- Joins one of a drone's two upright legs to the middle of that leg's landing skid.
- Datum: the skid's axis at the leg; y along the skid, z up.
- Skid: carbon tube 18 mm outside, 1 mm wall, running through to feet at y ±210.
- Leg: carbon tube 20 mm outside, its lower end at z = 11.
- Worst landing: 162 N upward at one foot, which is 34 N m at the leg.
- The tubes must not turn or slip over years of landings.
- A cargo box passes 38 mm inboard of the skid's axis.
- Wet ground and grit.
- Quantity: 200 a year.

Two tubes that cross at right angles need two bores and a stiff corner, which prints in PA12 as one piece.

The skid's sleeve is 110 mm long. It leaves 155 of the skid's 210 mm free, but nylon is too soft to relieve a carbon tube, which sees nearly the whole 34 N m at the leg: 34,000 / 215 mm³ = 158 MPa. A tube with most of its fibres lengthwise bears over twice that. The stem holds 34 mm of leg, so 34 N m presses on it with up to 6 × 34,000 / (20 × 34²) = 9 MPa. The leg's end stands on the sleeve's wall. A 7 mm web with 29 mm radii blends stem into sleeve.

Both bores are 0.2 mm over the tubes. One 0.8 mm slit runs up through sleeve and stem, and two M3 screws through the web close it. Closing it fully takes 0.25 mm off the sleeve's bore but 0.5 mm off the stem's, where it cuts both walls. So the leg is gripped with the slit less than half shut, and may keep the screws from gripping the skid. Nylon creeps under a clamp, so the tubes are bonded as well; the skid's bond, some 6,200 mm², bears even 162 N along the skid at 0.03 MPa.

The slit lies in the plane of the landing's moment. The leg presses along the skid, into the slit, with 34,000 / (2/3 × 34) = 1,500 N near the stem's top, 24 mm above the screws. With the screws alone, should the bond fail, that bends the 1.9 mm wall to as much as 6 × 750 × 11 / (34 × 1.9²) = 400 MPa, and PA12 breaks near 48. So a stainless hose clamp, 9 mm wide and for 16 to 27 mm, goes round the stem above the webs, from z = 34 to 43, with its screw outboard. Its 0.6 mm band then sees up to 750 / (9 × 0.6) = 139 MPa, and stainless steel yields above 200. It is tightened after the two M3 screws, while the glue is wet.
With the band the stem reaches 13 mm inboard, which leaves 25 mm to the box.

The model, in CadQuery:

```python
"""Skid tee."""

import cadquery as cq

BOND_PLAY = 0.2
M3_CLEAR = 3.4
LEG_D = 20
SKID_D = 18
TEE_L, TEE_H, TEE_D, TEE_STEM, TEE_SCREW, TEE_LUG = 110, 45, 22, 24, (16.5, 15), 7

tee = cq.Workplane("XZ").circle(TEE_D / 2).extrude(TEE_L / 2, both=True).edges("%CIRCLE").chamfer(0.8)

foot = TEE_D / 2 - 0.5
stem = (
    cq.Workplane("XZ")
    .polyline([
        (0, 0),
        (foot, 0),
        (foot + (TEE_STEM / 2 - foot) * 5 / TEE_H, 5),
        (TEE_STEM / 2, 5),  # a 9 mm hose clamp round its top keeps the leg from splitting it
        (TEE_STEM / 2, TEE_H),
        (0, TEE_H),
    ])
    .close()
    .revolve(360, (0, 0), (0, 1))
)

# webs that blend the stem into the sleeve, and carry the pinch screws
webs = (
    cq.Workplane("YZ")
    .center(0, 35 / 2)
    .rect(72, 35)
    .extrude(TEE_LUG / 2, both=True)
    .cut(
        cq.Workplane("YZ")
        .pushPoints([(40, 39), (-40, 39)])
        .circle(29)
        .extrude(TEE_LUG / 2, both=True)
    )
)

skid_bore = cq.Workplane("XZ").circle((SKID_D + BOND_PLAY) / 2).extrude(TEE_L / 2, both=True)
leg_bore = cq.Workplane("XY", origin=(0, 0, TEE_D / 2)).circle((LEG_D + BOND_PLAY) / 2).extrude(TEE_H)
# one slit for both bores; the leg is gripped first
slit = cq.Workplane("XY").box(4 * BOND_PLAY, TEE_L, TEE_H, centered=(True, True, False))
screws = (
    cq.Workplane("YZ")
    .pushPoints([(s * TEE_SCREW[0], TEE_SCREW[1]) for s in (1, -1)])
    .circle(M3_CLEAR / 2)
    .extrude(TEE_LUG / 2, both=True)
)

result = tee.union(stem).union(webs).cut(skid_bore).cut(leg_bore).cut(slit).cut(screws)
```
